The last rotary joint of a robot arm needs a flange for an electric tool changer. Measure from the reducer's output face, z = 0, outward.

The output is 76 mm across, with twelve M4 threads and two opposite 4 mm dowels on a 57 mm circle. A cable tube's rim, 28 across, stands 2.5 proud in its middle. Round the output, an axial seal of 115 mm outside diameter needs a smooth turning face at z = −2. All this lies in a fixed housing bored to 117, which ends at z = 13.

The changer seats at z = 11. It follows ISO 9409-1-80-6-M8: six M8 and one 8 mm dowel on an 80 mm circle, centred on a 100 mm rim 3 mm deep.

Peak torque is 215 N m, with 80 N m of bending from a 25 kg load. Hose water reaches the rim. Quantity: 20 a year.

Two standard bolt patterns and a seal face leave one short stepped disc, turned from 6061-T6 so that rim, seal face and seat come from the same lathe work.

The foot is 116 mm across, enough for the 115 mm seal with 0.5 mm of room in the housing. Above it the rim steps down to 99.96 for the changer. The M4 heads sink 6 mm and leave 5 mm under them. At about 5 kN a screw and a friction of 0.15 the twelve hold 12 × 5000 × 0.15 × 0.0285 = 257 N m, over the peak.

The recess round the output has 0.2 mm of room, because the dowels do the placing: one in a close hole, the other in a radial slot 2 mm longer than wide. The M8 threads run right through, with at least 11 mm of metal. A 29 mm bore clears the cable tube.

On a dry seat, water that creeps under the changer, from the rim or past its screw heads, would run through the bore and the M8 threads to behind the axial seal. So before the changer goes on, the seat is coated with liquid gasket from the M4 heads out to the rim, and the M8 screws with a thread locker that seals. Both are cleaned off and renewed whenever the changer has been taken off.

CAD program (FreeCAD, mm):

```python
"""Tool flange. The reducer's output face, the brief's z = 0, lies at z = 99 here, and the changer's seat at z = 110."""

import math

import FreeCAD as App
import Part
from FreeCAD import Vector

DOWEL_GRIP = 0.03
DOWEL_PLAY = 0.02
bore, out_d, out_pcd, out_screw = 29, 76, 57, 4
dowel = (4, 12)
skirt = 117
FLANGE_SCREWS = 12
SLOT_PLAY, SPIGOT_ROOM = 2, 0.2
TOOL_SEAT = 78
ISO_D = 100
ISO_PCD = 80
ISO_DOWEL = (8, 20)
FLANGE_Z = 110
CLEAR = {3: 3.4, 4: 4.5, 5: 5.5, 6: 6.6, 8: 9, 10: 11}


def polar(r, angle):
    return r * math.cos(math.radians(angle)), r * math.sin(math.radians(angle))


def circle_of(pcd, count, start=0):
    return [polar(pcd / 2, start + 360 * k / count) for k in range(count)]


ISO_SCREWS = circle_of(ISO_PCD, 6)


def turn(points):
    """Revolves (radius, height) points about the upright axis."""
    corners = [Vector(r, 0, z) for r, z in points]
    face = Part.Face(Part.makePolygon(corners + corners[:1]))
    return face.revolve(Vector(0, 0, 0), Vector(0, 0, 1), 360)


def drill(z, spots, d, depth):
    """Cylinders that go down from height z."""
    return [Part.makeCylinder(d / 2, depth, Vector(x, y, z - depth)) for x, y in spots]


def slot_cutter(length, width, at, start, end):
    """A round-ended slot along x."""
    x, y = at
    r = width / 2
    half = length / 2 - r
    a, b = Vector(x - half, y - r, start), Vector(x + half, y - r, start)
    c, d = Vector(x + half, y + r, start), Vector(x - half, y + r, start)
    edges = [
        Part.LineSegment(a, b).toShape(),
        Part.Arc(b, Vector(x + half + r, y, start), c).toShape(),
        Part.LineSegment(c, d).toShape(),
        Part.Arc(d, Vector(x - half - r, y, start), a).toShape(),
    ]
    return Part.Face(Part.Wire(edges)).extrude(Vector(0, 0, end - start))


def output_spots():
    return circle_of(out_pcd, FLANGE_SCREWS, 15)


def dowel_spots():
    return circle_of(out_pcd, 2)


def output_holes(face):
    """Screw holes, dowel hole and dowel slot in what sits on a reducer's output; face: the height from which they go down to it."""
    (slot, hole), width = dowel_spots(), dowel[0] + DOWEL_PLAY
    cutters = drill(face, output_spots(), CLEAR[out_screw], face - out)
    cutters += drill(face, [hole], width, face - out)
    cutters.append(slot_cutter(width + SLOT_PLAY, width, slot, out, face))
    return cutters


out = TOOL_SEAT + 21
spigot_r = out_d / 2 + SPIGOT_ROOM
skirt_r = skirt / 2 - 0.5
iso_r = ISO_D / 2 - 0.02

flange = turn([
    (spigot_r, out - 1.7), (spigot_r + 0.3, out - 2),
    (skirt_r, out - 2),
    (skirt_r, out + 1.5), (skirt_r - 0.5, out + 2),
    (iso_r, out + 2),
    (iso_r, FLANGE_Z - 0.5), (iso_r - 0.5, FLANGE_Z),
    (bore / 2 + 1, FLANGE_Z), (bore / 2, FLANGE_Z - 1),
    (bore / 2, out),
    (spigot_r, out),
])
flange = flange.cut(output_holes(FLANGE_Z))
flange = flange.cut(drill(FLANGE_Z, output_spots(), 8.5, 6))
flange = flange.cut(drill(FLANGE_Z, ISO_SCREWS, 8, FLANGE_Z - out + 2))  # open to behind the axial seal: the screws take a thread locker that seals, the seat liquid gasket
flange = flange.cut(drill(FLANGE_Z, [(0, ISO_PCD / 2)], ISO_DOWEL[0] - DOWEL_GRIP, FLANGE_Z - out + 2))

result = flange.removeSplitter()
Part.show(result)
```
